- Joins shaft, magnet ring and propeller of an outrunner motor. Datum: the ring's top face, z up.
- Ring below: steel, 33.2 mm outside, 30.5 bore, to be held concentric.
- Fourteen magnets, each 1 mm thick and 21° wide, are glued inside the ring at equal pitch. The cap should space them.
- Shaft: hardened steel, 6.03 mm seat from z = 0 to 3.7, above a 7.4 mm collar. Above the seat it steps down to 5 mm.
- A propeller hub, 13 mm across, is clamped on top by a nut. It must bear on the cap, not on the shaft's step.
- Stator below: 28 mm across, with coils up to z = -0.9. It is cooled by air drawn through.
- 21,500 rpm, 25 N of thrust, 0.30 N m peak.
- 1,600 a year.

At 21,500 rpm concentricity comes first. Spigot, recess and bore are turned in one chucking; windows and magnet comb are milled after that.

The 6.00 mm bore presses on the 6.03 mm seat. Aluminium outgrows the steel by only 0.008 mm when 100 °C warmer, so the fit stays tight. The hub stands 4 mm high, 0.3 above the shaft's step, so the nut clamps propeller and cap down on the collar. Its top matches the 13 mm propeller hub.

The spigot fits the ring's bore with 0.02 mm a side for adhesive. Its end is cut into fourteen teeth with 21.3° gaps, which set each magnet within 0.04 mm. Inside, 28.7 mm clears the stator by 0.35 a side.

Six spokes, 2.6 mm wide, leave windows for air. Peak torque puts only 7 N on each. 7075-T6 keeps them strong and light.

The part in FreeCAD (millimetres):

```python
"""Bell cap. Its spigot ends in a comb that spaces the magnets. The bonded bell is spun, and balanced with epoxy putty in the free band under them."""

import math
import FreeCAD as App
import Part
from FreeCAD import Vector

BEARING_BORE = 6
BELL_D = 33.2
RING_BORE = 30.5
POLES = 14
MAGNET_ARC = 21
COMB_H, COMB_ARC = 1.2, MAGNET_ARC + 0.3  # the cap's teeth set the magnets' pitch within 0.04 mm
GLUE_GAP = 0.02
LEAD_IN = 0.3
CAP_SPIGOT = 1.6
CAP_BORE = 28.7
CAP_LIP, CAP_RIM, CAP_H, CAP_HUB_D = 0.9, (31.4, 1.8), 4, 13
SPOKES, SPOKE_W, CAP_WINDOW_R = 6, 2.6, (7.3, 14.2, 1.6)


def outline(points):
    """A face through points."""
    return Part.Face(Part.makePolygon(points + points[:1]))


def turned(profile):
    """The section (radius, z) of a round piece, in the XZ plane."""
    return outline([Vector(r, 0, z) for r, z in profile])


def cap_top():
    """From the propeller's seat out and down to the lip; z = 0 lies on the flux ring."""
    return [(CAP_HUB_D / 2, CAP_H), (CAP_HUB_D / 2 + 1, CAP_H - 1), (CAP_RIM[0] / 2, CAP_RIM[1]), (BELL_D / 2, CAP_LIP), (BELL_D / 2, 0)]


def cap_window():
    """The opening between two spokes, about the x axis."""
    inner, outer, corner = CAP_WINDOW_R
    half = math.radians(180 / SPOKES)
    inner_angle = half - math.asin(SPOKE_W / 2 / inner)
    outer_angle = half - math.asin(SPOKE_W / 2 / outer)
    x1, y1 = inner * math.cos(inner_angle), inner * math.sin(inner_angle)
    x2, y2 = outer * math.cos(outer_angle), outer * math.sin(outer_angle)
    wire = Part.Wire([
        Part.Arc(Vector(x2, -y2, 0), Vector(outer, 0, 0), Vector(x2, y2, 0)).toShape(),
        Part.LineSegment(Vector(x2, y2, 0), Vector(x1, y1, 0)).toShape(),
        Part.Arc(Vector(x1, y1, 0), Vector(inner, 0, 0), Vector(x1, -y1, 0)).toShape(),
        Part.LineSegment(Vector(x1, -y1, 0), Vector(x2, -y2, 0)).toShape(),
    ])
    window = Part.Face(wire).extrude(Vector(0, 0, CAP_H))
    return window.makeFillet(corner, [e for e in window.Edges if e.BoundBox.ZLength > CAP_H / 2])


def magnet_notch():
    """The room for one magnet's end between two teeth of the comb, about the x axis, from outside in and out again."""
    slope = math.tan(math.radians(COMB_ARC / 2))
    outside, inside = BELL_D / 2 + 1, CAP_BORE / 2 - 2.5
    return [(outside, outside * slope), (inside, inside * slope), (inside, -inside * slope), (outside, -outside * slope)]


def polar(shape, count):
    """Copies of shape, evenly spaced about the z axis."""
    return [shape.rotated(Vector(0, 0, 0), Vector(0, 0, 1), i * 360 / count) for i in range(count)]


spigot, bore, end = RING_BORE / 2 - GLUE_GAP, BEARING_BORE / 2, -CAP_SPIGOT - COMB_H
cap = turned([(bore, CAP_H), *cap_top(), (spigot, 0), (spigot, end + LEAD_IN), (spigot - LEAD_IN, end), (CAP_BORE / 2, end),
              (CAP_BORE / 2, 0), (bore + LEAD_IN, 0), (bore, LEAD_IN)]).revolve(Vector(0, 0, 0), Vector(0, 0, 1), 360)
notch = outline([Vector(x, y, end) for x, y in magnet_notch()]).extrude(Vector(0, 0, COMB_H))
cap = cap.cut(polar(notch, POLES))
cap = cap.cut(polar(cap_window(), SPOKES))

result = cap
Part.show(result)
```
